Between a mast's arm and the turning camera head of an outdoor robot stands this short fixed column. 200 a year.

Datum: top face of the arm, on the pan axis; heights upward.
- Arm: 30 mm bore; four M5 screws come up through it on a 42 circle.
- Pan shaft: a flange 56 across and 14 thick with four M5 threads on the same circle. Its underside must stand at 12, centred on the arm's bore.
- The head's bearing sleeve, 48 across, turns round the shaft and reaches down to 28. The head's floor turns at 49.
- Two leads of 4 mm with 10 mm plugs pass up the middle, one after the other.
- A cover with a 71.5 hole surrounds the column.
- Load: 200 N sideways at 235.
- Rain runs down the head and must not stand against the sleeve's seal.

The column has to centre one round part on another, so it is turned from 6061 bar. A spigot 4 long fits the arm's 30 bore, and a 56 bore above takes the shaft's flange.

The screws pass through arm and a 12 mm floor into the flange, so the load goes straight down through solid metal. The push gives 200 × 0.235 = 47 N m; over four screws 14.85 off the axis that is 0.8 kN each, little for M5.

Above the floor the wall is a rain guard. It rises to 46, round the sleeve with 4 mm of air and 3 below the head's floor, so water can't blow straight at the seal. What does get in leaves by four 3 mm holes, a quarter turn apart and level with the flange's top. A single hole would do on level ground only: with the robot leaning 4° away from it, water must rise to the hole's outer end before it leaves, and stands (35 + 24) × tan 4° = 4.1 mm deep under the sleeve's far edge, which is only 2 mm above the flange, and reaches the seal. With four, the worst lean is midway between two holes. Both then run downhill, so water need only rise to their inner ends, 28 × cos 45° = 19.8 mm downhill of the axis. At 4° it stands (24 − 19.8) × tan 4° = 0.3 mm deep under the sleeve's lowest edge, well short of the 2 mm that are free. The rear hole opens below the cover's sloping top. Its water runs down inside the cover, where rain also gets in by the gap round the column, and where the leads' connectors are IP67.

The outside is 70, which just clears the cover. A 22 mm hole through the floor passes a plug beside the other lead.

The part in FreeCAD (millimetres):

```python
"""Neck."""

import math
import FreeCAD as App
import Part
from FreeCAD import Vector

NECK_D = 70
ARM_Z = 762
ARM_T = 15
NECK_TOP, NECK_PILOT, NECK_PCD, PAN_FLANGE, PAN_FLANGE_T = 823, 30, 42, 56, 14
PAN_DROP = 20  # the top of the shaft's flange lies so far below the neck's rim
CLEAR = {3: 3.4, 4: 4.5, 5: 5.5, 6: 6.6, 8: 9}


def sin(a):
    return math.sin(math.radians(a))


def cos(a):
    return math.cos(math.radians(a))


def chamfered(points):
    """A closed outline of (r, z) or (r, z, chamfer), with the chamfers cut."""
    out = []
    for before, p, after in zip(points[-1:] + points, points, points[1:] + points[:1]):
        out += [tuple(p[i] + (q[i] - p[i]) * p[2] / math.dist(p[:2], q[:2]) for i in (0, 1)) for q in (before, after)] if len(p) > 2 else [p]
    return out


def turned(profile):
    points = [Vector(r, 0, z) for r, z in chamfered(profile)]
    face = Part.Face(Part.makePolygon(points + points[:1]))
    return face.revolve(Vector(0, 0, 0), Vector(0, 0, 1), 360)


def circle_of(d, count, z=0, first=45, way=1):
    return [(Vector(d / 2 * cos(first + 360 * k / count), d / 2 * sin(first + 360 * k / count), z), Vector(0, 0, way)) for k in range(count)]


def drilled(body, places, d, depth):
    """The body with a hole at each (point, normal), going in against the normal."""
    return body.cut([Part.makeCylinder(d / 2, depth, point, normal * -1) for point, normal in places])


NECK_L = NECK_TOP - ARM_Z - ARM_T
NECK_FLOOR = NECK_L - PAN_DROP - PAN_FLANGE_T
NECK_PROFILE = [(11, -4, 1), (NECK_PILOT / 2 - 0.03, -4, 0.5), (NECK_PILOT / 2 - 0.03, 0), (NECK_D / 2, 0, 0.5), (NECK_D / 2, NECK_L, 1), (PAN_FLANGE / 2, NECK_L, 0.5),
                (PAN_FLANGE / 2, NECK_FLOOR), (11, NECK_FLOOR, 0.5)]

neck = turned(NECK_PROFILE)
neck = drilled(neck, circle_of(NECK_PCD, 4, NECK_FLOOR), CLEAR[5], NECK_L)
neck = drilled(neck, [(Vector(x * NECK_D / 2, y * NECK_D / 2, NECK_L - PAN_DROP + 1.5), Vector(x, y, 0)) for x, y in ((1, 0), (0, 1), (-1, 0), (0, -1))], 3, 10)  # drains, for a lean to any side

result = neck
Part.show(result)
```
